- Inner half of the housing of a small gearmotor that drives a toy car's wheel. The other half meets it at z = 0; +z runs into this half, and the output shaft is the z axis.
- Shaft: 5.4 mm across, pressed against this half with up to about 6 N.
- The other half has the shaft's second bearing, with a bore of 5.6 mm out to z = -9.4, and sockets for 1.4 mm pegs at x = 8.7, y = ±8.7. Two 1.7 mm tapping screws come through it at x = -24.2, y = ±6.6 and reach z = 6.4.
- A gear, 18.8 across, idles on the shaft, its flat back at z = 1.1.
- A crown gear, 14.4 across, turns on a 1.5 mm pin at x = -11.25. Its back is at z = 4.1, the pin's end at z = 6.5. It must not tip.
- Motor: axis along x at y = z = 0, front face at x = -27, with a boss 6.1 across. Its body is 20.1 across and 15.1 over flats that face z. A strap with 3.4 mm square eyes, at x = -33, holds it.
- Mounting plates bear at z = 9.4; M3 bolts pass at x = -20.5, y = ±8.75.
- Greased, indoors. 40,000 a year.

The case has to be housing, bearing and motor seat in one piece, so it is injection moulded in ABS, with 1.3 mm walls, 1.0 mm round the motor, and 0.6° of draft.

The shaft's bearing is a boss 8.2 mm long. The bore is 5.6 at the outer face and opens inward with its draft, to 5.8. By itself it would let the shaft lean 2°; together with the other half's bearing, whose outer end is 18.8 mm away, it holds the shaft within 0.6°. Beside the crown gear the boss narrows to 7.6 mm, which leaves 0.2 mm, and the idling gear runs on its end.

A ring of 9.4 to 11.4 mm stands 0.05 below the crown gear's back and stops it tipping. The pin sits 2.3 mm deep in a hole 0.024 tight, enough to hold it upright until the housing is closed.

Behind the gears, a cradle 11 mm long takes the motor with 0.1 all round, and a half-round seat centres its boss. A hook takes the strap's eye. Two pegs align the other half, and two pilot holes, 1.5 mm at the parting and 1.3 mm at the outer face, take the tapping screws. There is also a small lug with a hole at the front.

The part in build123d (millimetres):

```python
"""Gearbox case: +z runs into this half, but PIN_Z, CROWN_Z and SECOND_Z count the other way, so the code turns their signs."""

import math
from build123d import *

UP = (Align.CENTER, Align.CENTER, Align.MIN)
DOWN = (Align.CENTER, Align.CENTER, Align.MAX)
DRAFT = 0.6  # on moulded walls, degrees
LEAD_IN = 0.3
BOX_FRONT, BOX_REAR, BOX_W, BOX_T, BOX_WALL, BOX_CORNER = 11.3, -27, 22.5, 18.8, 1.3, 4
BOX_HOLES = [(-20.5, 8.75), (-20.5, -8.75)]  # TT gearmotor pattern: M3, 17.5 apart
BOX_SCREWS = [(-24.2, 6.6), (-24.2, -6.6)]
BOX_PEGS, BOX_PEG_CORNER = [(8.7, 8.7), (8.7, -8.7)], 5
BOX_FILLET, BOSS_FILLET = BOX_WALL / 2, BOX_WALL / 4  # in the corners between walls, and at the roots of bosses
CRADLE_L, CRADLE_T, LUG_X, LUG_END, HOOK_X = 11, 17.4, 14, 16.8, -33
SHAFT_D = 5.4
MOTOR_D = 20.1
MOTOR_FLATS = 15.1
MOTOR_BOSS = 6.1
STRAP_EYE = 3.4
STAGES = [(8, 25), (9, 36), (17, 28), (9, 21)]  # pinion and wheel of each mesh, 48 to 1 in all
MODULES = [0.5, 0.5, 0.5, 0.75]
SHAFT_PLAY = 0.2
END_PLAY = 0.1
PIN_X = -MODULES[1] * sum(STAGES[1]) / 2
PIN_D = 1.5
PIN_Z = -6.5
CROWN_Z = (-4.1, -2.9, -1.7, 1.6)  # underside, tooth roots, tooth tips, top of its pinion
CROWN_SEAT, CROWN_FLOAT = (9.4, 11.4), 0.05  # the ring on which the crown gear runs, so that it can't tip out of mesh
SECOND_Z = (-1.1, 1.4, 5.2)  # wheel from and to, top of its pinion
SECOND_SEAT = 7.6
BEARING_D = 8.4


def lean(height, angle=DRAFT):
    return abs(height) * math.tan(math.radians(angle))


def post(d, foot, tip, mode=Mode.ADD):
    """A drafted round post, or the core pin of a hole: d across at its tip."""
    with Locations(Location((0, 0, foot), (0 if tip > foot else 180, 0, 0))):
        Cone(d / 2 + lean(tip - foot), d / 2, abs(tip - foot), align=UP, mode=mode)


def lead_in(d, z):
    """Chamfers the mouth of a bore that runs upward from z."""
    with Locations((0, 0, z)):
        Cone(d / 2 + LEAD_IN, d / 2 - LEAD_IN, 2 * LEAD_IN, align=UP, mode=Mode.SUBTRACT)


def flatted(d, flats):
    with BuildSketch() as section:
        Circle(d / 2)
        Rectangle(d + 1, flats, mode=Mode.INTERSECT)
    return section.sketch


def layer(sketch, z0, z1, taper=0, mode=Mode.ADD):
    """Extrudes a sketch from z0 to z1."""
    extrude(sketch.moved(Location((0, 0, z0))), abs(z1 - z0), dir=(0, 0, math.copysign(1, z1 - z0)), taper=taper, mode=mode)


def box_plan(inset):
    with BuildSketch() as plan:
        with Locations(((BOX_FRONT + BOX_REAR) / 2, 0)):
            Rectangle(BOX_FRONT - BOX_REAR - 2 * inset, BOX_W - 2 * inset)
        if inset < BOX_WALL:
            fillet(plan.vertices().group_by(Axis.X)[-1], BOX_CORNER - inset)
            fillet(plan.vertices().group_by(Axis.X)[0], 0.5)
        else:
            chamfer(plan.vertices().group_by(Axis.X)[-1], BOX_PEG_CORNER)  # the filled corners carry the pegs
    return plan.sketch


def gear_room():
    """The inside of a gearbox half, round the bosses of its screws, and the two small pockets behind these."""
    floor = BOX_T / 2 - BOX_WALL
    with BuildPart() as room:
        layer(box_plan(BOX_WALL), 0, floor, DRAFT)
        with Locations(*BOX_SCREWS):
            post(4.6, floor + 0.2, 0, Mode.SUBTRACT)
        with Locations(*[(x, math.copysign(abs(y) - 0.5, y)) for x, y in BOX_HOLES]):
            post(5.6, floor + 0.2, 0, Mode.SUBTRACT)
        middle = room.solids().sort_by(SortBy.VOLUME)[-1]
        fillet([edge for edge in middle.edges() if edge.center().Z > 1], BOX_FILLET)
    return room.part


def motor_bay():
    """Section of the cradle's inside."""
    section = flatted(MOTOR_D + 0.2, MOTOR_FLATS + 0.2).face()
    return section.fillet_2d(BOX_FILLET, [v for v in section.vertices() if abs(v.Y) > 1])


def boss_roots(half):
    """The edges at which round bosses stand on a gearbox half's floor."""
    floor = half.faces().filter_by(Plane.XY).filter_by_position(Axis.Z, BOX_T / 2 - BOX_WALL - 0.01, BOX_T / 2 - BOX_WALL + 0.01)
    return [edge for edge in floor.edges() if edge.is_closed]


def gearbox_half():
    """What case and cover share, above their parting."""
    top, room, bay = BOX_T / 2, gear_room(), motor_bay()
    across = Plane.YZ.offset(BOX_REAR - CRADLE_L)
    with BuildPart() as cradle:
        extrude(across * flatted(BOX_W - 0.2, CRADLE_T), CRADLE_L + 0.5)
        extrude(across * bay, CRADLE_L + 0.5, dir=(1, 0, 0), mode=Mode.SUBTRACT)
        with BuildSketch():
            with Locations((BOX_REAR, 0)):
                Rectangle(2 * CRADLE_L, 2 * BOX_W)
        extrude(amount=top, taper=DRAFT, mode=Mode.INTERSECT)
    with BuildPart() as half:
        layer(box_plan(0), 0, top, DRAFT)
        fillet(half.edges().group_by(Axis.Z)[-1], 0.35)
        add(room, mode=Mode.SUBTRACT)
        add(cradle.part)
        bulkhead = half.faces().filter_by_position(Axis.X, BOX_REAR, BOX_REAR + 0.1).sort_by(SortBy.AREA)[-1]
        fillet(bulkhead.edges().filter_by(lambda e: e.center().Z > 1), BOX_FILLET - 0.05)  # inside the rounded edge of the motor's can
        with BuildSketch(Plane.XZ):  # hook for the strap, with its lead-in toward the motor
            with Locations((HOOK_X, CRADLE_T / 2)):
                Polygon((-1.4, 0), (1.7, 0), (1.7, 1.5), (0.4, 1.5), align=None)
        extrude(amount=STRAP_EYE / 2 - 0.2, both=True)
        with BuildSketch():  # front lug
            with Locations((LUG_END, 0)):
                RectangleRounded(6, 5, 0.8, align=(Align.MAX, Align.CENTER))
            with Locations((LUG_X, 0)):
                Circle(1.3, mode=Mode.SUBTRACT)
        extrude(amount=1.4)
        with Locations(*BOX_HOLES):
            post(3.1, 0, top, Mode.SUBTRACT)
        with Locations(Location((BOX_REAR, 0, 0), (0, 90, 0))):  # centres the motor by its boss
            Cylinder(MOTOR_BOSS / 2 + 0.05, 2 * BOX_WALL + 0.4, mode=Mode.SUBTRACT)
    return half.part


floor = BOX_T / 2 - BOX_WALL
with BuildPart() as case:
    add(gearbox_half())
    with Locations((PIN_X, 0)):
        post(CROWN_SEAT[1], floor + 0.2, CROWN_FLOAT - CROWN_Z[0])
        post(CROWN_SEAT[0], CROWN_FLOAT - CROWN_Z[0], floor, Mode.SUBTRACT)
    post(BEARING_D, floor + 0.2, 0.3 - CROWN_Z[0])  # long bearing of the shaft
    post(SECOND_SEAT, floor, END_PLAY - SECOND_Z[0])  # it narrows beside the crown gear, and the second gear runs on its end
    post(SHAFT_D + SHAFT_PLAY, 0, BOX_T / 2, Mode.SUBTRACT)
    lead_in(SHAFT_D + SHAFT_PLAY, END_PLAY - SECOND_Z[0])
    with Locations((PIN_X, 0)):
        post(4, floor + 0.2, END_PLAY - CROWN_Z[0])
        Cylinder(PIN_D / 2 - 0.012, -PIN_Z, align=UP, mode=Mode.SUBTRACT)  # only keeps the pin upright until the cover shuts it in
        lead_in(PIN_D, END_PLAY - CROWN_Z[0])
    fillet(boss_roots(case), BOSS_FILLET)
    with Locations(*BOX_SCREWS):
        post(1.3, 0, BOX_T / 2, Mode.SUBTRACT)
    with Locations(*BOX_PEGS):
        Cylinder(0.7, 1.5, align=DOWN)
    chamfer(case.edges().group_by(Axis.Z)[0], 0.25)

result = case.part
```
